Two of these pieces face each other through a closed 3 mm wall and pass up to 0.56 N m from a motor to a rotor in vacuum, at 1,400 rpm. Each carries four block magnets, 20 × 15 × 5 mm, and runs 1.5 mm from the wall; the magnets pull toward the wall with 50 N in all. Measured from the face next to the wall, the 8 mm shaft ends at 3 mm, with an M3 thread in its end and a 13 mm long flat. The space round it is 77 mm wide, and neighbours begin 18.4 mm behind that face. One of the two lives in solvent vapour. At two per machine, the need is 3,000 a year.

The air gap must come out right without adjustment, and no magnet may creep into it. The disc is non-magnetic aluminium, turned, with its pockets milled afterwards.

A 3 mm web closes the bore. A countersunk M3 screw pulls it against the shaft's end, which sets the face 3 mm beyond the shaft. The 22 mm hub, 17 mm high, holds a set screw on the flat for the torque.

The pockets open at the back and keep a 1 mm floor toward the wall. The magnets pull themselves onto this floor, so the glue is not loaded by the pull. The cost is distance: magnet to magnet is 1 + 1.5 + 3 + 1.5 + 1 = 8 mm.

The magnets lie lengthwise along the radius, centred 21.5 mm out. Round reliefs in the pocket corners let square blocks seat. A 70 mm disc leaves 2 mm of rim outside them and 3.5 mm of air to the neighbours.

The model, in build123d:

```python
"""Magnet disc."""

from build123d import *

M3_CLEAR = 3.4
GLUE = 0.1
DISC_D, DISC_T, DISC_HUB, DISC_H, DISC_BORE, SET_SCREW_Z = 70, 6, 22, 17, 8.02, 12
DISC_WEB, DISC_SINK = 3, 6.8  # the web is screwed to the shaft's end, which sets the air gap
MAGNET, MAGNET_AT, RELIEF_D, RELIEF_IN = (20, 15, 5), 21.5, 4, 1.3  # four to a disc, their poles alternating
POCKET, POCKET_FLOOR = (MAGNET[0] + 2 * GLUE, MAGNET[1] + 2 * GLUE), DISC_T - MAGNET[2]  # the magnets pull themselves onto this closed floor
CUT = Mode.SUBTRACT


def rod(d, z0, z1, mode=Mode.ADD):
    with Locations((0, 0, (z0 + z1) / 2)):
        Cylinder(d / 2, abs(z1 - z0), mode=mode)


with BuildPart() as disc:
    rod(DISC_D, 0, DISC_T)
    rod(DISC_HUB, 0, DISC_H)
    rod(DISC_BORE, DISC_WEB, DISC_H, CUT)
    with Locations(Rotation(180, 0, 0)):
        CounterSinkHole(M3_CLEAR / 2, DISC_SINK / 2, counter_sink_angle=90)
    with BuildSketch(Plane.XY.offset(POCKET_FLOOR)):
        with PolarLocations(MAGNET_AT, 4):
            Rectangle(*POCKET)
            with GridLocations(POCKET[0] - 2 * RELIEF_IN, POCKET[1] - 2 * RELIEF_IN, 2, 2):
                Circle(RELIEF_D / 2)
    extrude(amount=MAGNET[2], mode=CUT)
    with Locations(Location((0, 0, SET_SCREW_Z), (0, 90, 0))):
        rod(4, 0, DISC_HUB, CUT)

result = disc.part
```
